Fill the gap in a small drone's nose between the top shell and the frame, and hold the two headlamps. Datum: x left, y to the tail, z up.

The nose line runs close to (0, −59.2), (±17.7, −56.6) and (±27.1, −46.4); the piece may wrap back to y −45.5. The shell's rim above falls from z 51 at y −64 to 46.6 at y −44. The frame's edge below rises from z 35 at y −46 to 44.3 at y −57. At each corner a second facet, through (±12, −46, 35), (±27, −30, 35) and (±26.5, −46, 41), keeps that edge at about z 41 outboard of x ±20.

Two pegs, 2 mm across, stand on the frame at (±11.5, −51), with shoulders at z 47. Round each peg a tubular boss of the shell comes down to z 48.3. Each 3 mm lamp has a 3.8 mm flange, seated at (±22, −48.2, 45.2), and looks forward.

It should look like a mesh, but the air inlet is elsewhere and dust must stay out. Loads are only knocks. We need 100,000 a year.

A mesh look without an air path means blind cells. The hexagons are 0.4 mm deep in a 1.6 mm wall, so 1.2 mm stays closed behind them. Dust stays out, and the mould needs no fine shut-offs.

The piece is injection moulded in ABS and drawn toward the nose, the direction in which cells and lamp holes face. Cells repeat every 3.2 mm across, with webs of about 0.4 mm. The field stops short of each lamp, which gets a many-sided bezel with a hexagonal ring. The bezel is a recess that runs out at x ±23.4, so the ring's outer side lies flush with the skin.

Each lamp enters from behind through a 3.1 mm hole, until its flange meets the rear end of a short tube. Glue holds it.

No screws are needed. Two ears, 5 mm wide and 1.2 mm thick, drop over the pegs with 2.1 mm holes, and the top shell traps them. These holes lie across the draw, so two slide pins form them.

CAD program (CadQuery, mm):

```python
"""Nose grille."""

import math
import cadquery as cq

WALL = 1.2
RIB_DRAFT = 0.6
GAP = 0.1  # between mouldings that sit side by side
LED_D = 3
LED_FLANGE_D = 3.8
FLOOR_Z = 35
SHOULDER_Z = 46.6
SIDE_X = 18.3
NOSE = [(0, -61.8, 55), (17.7, -56.6, 4), (27.1, -46.4, 6)]
SHOULDER = [(28.5, -36, 30), (29, -22, 6), (27.4, -14.6, 3), (SIDE_X, -11, 0)]
LAMP_REAR_Y = -45.5  # the grille wraps round the nose as far as this
SHELL_RIM = [(-64, 51), (-44, SHOULDER_Z), (-2.5, SHOULDER_Z)]
CHIN = [(12, -46, FLOOR_Z), (0, -57, 44.3), (0, -46, FLOOR_Z)]
CHIN_CORNER = [(12, -46, FLOOR_Z), (27, -30, FLOOR_Z), (26.5, -46, 41)]
GRILLE_T, CELL_PITCH, CELL_WEB, CELL_RISE, CELL_DEPTH = 1.6, 3.2, 0.4, 1.1, 0.4  # the cells are blind
CELL_ROWS = (3, 3, 3, 3, 3, 4, 2)  # in each column, from the middle outward
CELL_TOP_Z, CELL_SAG, CELL_FAN = 49.15, 0.0032, 0.0005  # the rows droop with the shell's rim, and fan out with the chin
GRILLE_FIELD = [(13, 44.9), (17.2, 44.1), (20, 48.9), (13, 50)]  # it ends at a slanted bar beside each headlamp
BEZEL, LAMP_RING_R = [(-3.9, -1.5), (-1.6, 2.5), (3, 1.7), (3.2, -2.6), (-1.6, -3)], 2.3  # round the headlamp
HEADLAMP = (22, -48.2, 45.2)  # seat of the lamp's flange
GRILLE_PEG, PEG_D, EAR_Z, EAR_W = (11.5, -51), 2, 47, 5
SIDES = (1, -1)
FAR = 150


def tan(angle):
    return math.tan(math.radians(angle))


def both(half):
    """A whole outline from its left half, given from nose to tail."""
    return [*half, *((-p[0], *p[1:]) for p in reversed(half) if p[0])]


def twin(x, *rest):
    return [(s * x, *rest) for s in SIDES]


def front_view(y):
    """A workplane in x and z; its normal points to the nose."""
    return cq.Workplane("XZ", origin=(0, y, 0))


def above(points):
    """All that lies above the plane through three points."""
    a, b, c = (cq.Vector(*p) for p in points)
    normal = (b - a).cross(c - a).normalized()
    normal = normal * math.copysign(1, normal.z)
    return cq.Workplane(cq.Plane(a, b - a, normal)).rect(2 * FAR, 2 * FAR).extrude(FAR)


def nose_prism(inset=0.0):
    """The nose in plan with its rounded corners, drawn in by inset."""
    inset += 0.3
    plan = both([*NOSE, *SHOULDER])
    spots, corners = [cq.Vector(x, y) for x, y, r in plan], []
    for k, p in enumerate(spots):
        u, v = (p - spots[k - 1]).normalized(), (spots[(k + 1) % len(spots)] - p).normalized()
        half_turn = u.getAngle(v) / 2
        inward = cq.Vector(-(u + v).y, (u + v).x).normalized()
        p = p + inward * (inset / math.cos(half_turn))
        if plan[k][2]:
            r = plan[k][2] - inset
            leg = r * math.tan(half_turn)
            corners.append((p - u * leg, p + inward * (r / math.cos(half_turn) - r), p + v * leg))
        else:
            corners.append((p,))
    prism = cq.Workplane("XY", origin=(0, 0, FLOOR_Z - 5)).moveTo(corners[-1][-1].x, corners[-1][-1].y)
    for corner in corners:
        prism = prism.lineTo(corner[0].x, corner[0].y)
        if len(corner) > 1:
            prism = prism.threePointArc(corner[1], corner[2])
    return prism.close().extrude(58 - (FLOOR_Z - 5))


x, y, z = HEADLAMP

# the cells, the headlamp bezels and the rings left standing in them
half, rise = (CELL_PITCH - CELL_WEB) / 2, (1 - CELL_WEB / CELL_RISE) / 2
cell = both([(half - CELL_WEB, -rise), (half, 0), (half - CELL_WEB, rise)])
cells = front_view(-50)
for column in range(1 - len(CELL_ROWS), len(CELL_ROWS)):
    for row in range(CELL_ROWS[abs(column)]):
        corners = [(column * CELL_PITCH + u, row + v) for u, v in cell]
        cells = cells.polyline(
            [(u, CELL_TOP_Z - CELL_SAG * u**2 - v * (CELL_RISE + CELL_FAN * u**2)) for u, v in corners]
        ).close()
field = front_view(-50).polyline(both(GRILLE_FIELD)).close().extrude(15)
mesh = cells.extrude(15).intersect(field)
for s in SIDES:
    bezel = (
        front_view(-50)
        .polyline([(s * (x + dx), z + dz) for dx, dz in BEZEL])
        .close()
        .extrude(15)
        .edges("|Y")
        .fillet(0.4)
    )
    ring = (
        front_view(-50)
        .center(s * x, z)
        .transformed(rotate=(0, 0, 30))
        .polygon(6, 2 * LAMP_RING_R)
        .extrude(15)
    )
    mesh = mesh.union(bezel.cut(ring))
mesh = mesh.cut(nose_prism(CELL_DEPTH))

# the wall round the nose, with a boss behind each headlamp
grille = nose_prism().cut(nose_prism(GRILLE_T))
boss_r, boss_h = (LED_D + 2.2) / 2, 56 + y
for s in SIDES:
    boss = cq.Solid.makeCone(
        boss_r, boss_r + boss_h * tan(RIB_DRAFT), boss_h, cq.Vector(s * x, y, z), cq.Vector(0, -1, 0)
    )
    grille = grille.union(nose_prism(1).intersect(cq.Workplane(obj=boss)))

# trimmed at the rear, along the shell's rim and along the chin
grille = grille.intersect(front_view(LAMP_REAR_Y).rect(2 * FAR, 2 * FAR).extrude(FAR))
below_rim = (
    cq.Workplane("YZ")
    .polyline([*SHELL_RIM, (SHELL_RIM[-1][0], 0), (SHELL_RIM[0][0], 0)])
    .close()
    .extrude(FAR, both=True)
)
grille = grille.intersect(below_rim)
for points in (CHIN, CHIN_CORNER, [(-px, py, pz) for px, py, pz in CHIN_CORNER]):
    grille = grille.intersect(above(points))

# ears for the pegs, drawn from their wide end inside the wall
ear_l = 60 + GRILLE_PEG[1] + EAR_W / 2
ear_spread = 2 * (ear_l * tan(RIB_DRAFT) - 0.04)
for s in SIDES:
    ear = (
        cq.Workplane(cq.Plane((s * GRILLE_PEG[0], -60, EAR_Z + WALL / 2), (1, 0, 0), (0, 1, 0)))
        .rect(EAR_W + ear_spread, WALL + ear_spread)
        .extrude(ear_l, taper=RIB_DRAFT)
    )
    grille = grille.union(ear.intersect(nose_prism(1)))

grille = grille.cut(mesh)

# holes for the headlamps, their flanges and the pegs
lamps = front_view(y).pushPoints(twin(x, z)).circle((LED_D + GAP) / 2).extrude(60 + y)
flanges = front_view(y).pushPoints(twin(x, z)).circle((LED_FLANGE_D + 0.2) / 2).extrude(40 + y)
pegs = (
    cq.Workplane("XY", origin=(0, 0, EAR_Z - 1))
    .pushPoints(twin(*GRILLE_PEG))
    .circle((PEG_D + GAP) / 2)
    .extrude(3)
)
grille = grille.cut(lamps).cut(flanges).cut(pegs)

result = grille
```
